- Joins one end of a button cell to a wire in a battery toy. It also pushes the cell outward against the cover.
- Datum: floor of the cell's round pocket, z toward the cell; x = 0 at the floor's slot, 5 mm from the pocket's centre, and x runs across the centre.
- Pocket: 12 mm across. Floor: 1 mm thick, with a slot of 3.7 × 1 mm.
- Cell: 11.6 mm across. With the thickest cell, 1.95 mm is left above the floor.
- Fixing: a 1.3 mm plastic peg at x 1.9, whose end is melted to a head 2.3 mm wide and 0.5 mm high.
- A 30 AWG wire is soldered on behind the floor.
- Dry indoor use, with cells changed by hand.
- 400,000 a year.

The contact must spring, conduct and take solder, so it is phosphor bronze strip, 0.2 mm thick and 3.4 mm wide, nickel plated against tarnish. At 400,000 a year it is blanked and bent in one tool.

There is under 2 mm of height, so the spring has to find its length sideways. The strip lies flat across the pocket, turns up at the far side and folds back over itself as a hairpin. The upper leaf is 5.6 mm long and rises at 13°. Free, it stands about 2.8 mm high, so the thickest cell presses it down by 0.8 mm, and one that is 0.4 mm thinner still does so by 0.4 mm. Its tip bends down again, which gives the cell a round crest to slide on, about 1 mm from the pocket's centre.

At the near end the strip turns down through the slot as a 4 mm tab, with a 1 mm hole for the wire. A 1.45 mm hole in the base drops over the peg. The melted head is low and ends just short of the leaf's tip.

The part in CadQuery (millimetres):

```python
"""Cell contact. The pocket's floor is z = 0. The tab goes down through it. The hairpin leaf is drawn free, 0.8 higher than the thickest cell lets it stand."""

import math
import cadquery as cq

PLAY = 0.15
STRIP_T = 0.2
CONTACT_W = 3.4
CONTACT_TAB_L = 4
CONTACT_HOLE_D = 1
CONTACT_HOLE_AT = 1.2
CONTACT_RUNS, CONTACT_BEND_R = ((-90, 9.1), (90, 0.3), (77, 5.6), (26, 0.9)), 0.4  # turn and length of base, back, leaf and tip
CONTACT_PEG_D = 1.3
CONTACT_PEG_AT = 1.9

r, tab_end = CONTACT_BEND_R + STRIP_T / 2, -CONTACT_BEND_R - CONTACT_TAB_L


def strip_side(offset):
    """One side of the strip, offset to the left of its middle line: the tab's end, three points on each bend, the tip's end."""
    x, z, heading = 0, -CONTACT_BEND_R, math.pi / 2
    points = [(-offset, tab_end)]
    for turn, length in CONTACT_RUNS:
        turn = math.radians(turn)
        radius = math.copysign(r, turn)
        cx, cz = x - radius * math.sin(heading), z + radius * math.cos(heading)
        for a in (heading, heading + turn / 2, heading + turn):
            points.append((cx + (radius - offset) * math.sin(a), cz - (radius - offset) * math.cos(a)))
        heading += turn
        x = cx + radius * math.sin(heading) + length * math.cos(heading)
        z = cz - radius * math.cos(heading) + length * math.sin(heading)
    points.append((x - offset * math.sin(heading), z + offset * math.cos(heading)))
    return points


left, right = strip_side(STRIP_T / 2), strip_side(-STRIP_T / 2)
profile = cq.Workplane("XZ").moveTo(*right[0])
for side in (left, right[::-1]):
    profile = profile.lineTo(*side[0])
    for i in range(1, len(side) - 1, 3):
        profile = profile.lineTo(*side[i]).threePointArc(side[i + 1], side[i + 2])
    profile = profile.lineTo(*side[-1])
contact = profile.close().extrude(CONTACT_W / 2, both=True)

tab_hole = cq.Workplane("YZ", origin=(-1, 0, tab_end + CONTACT_HOLE_AT)).circle(CONTACT_HOLE_D / 2).extrude(2)
peg_hole = cq.Workplane("XY", origin=(CONTACT_PEG_AT, 0, -1)).circle((CONTACT_PEG_D + PLAY) / 2).extrude(1.5)

result = contact.cut(tab_hole).cut(peg_hole)
```
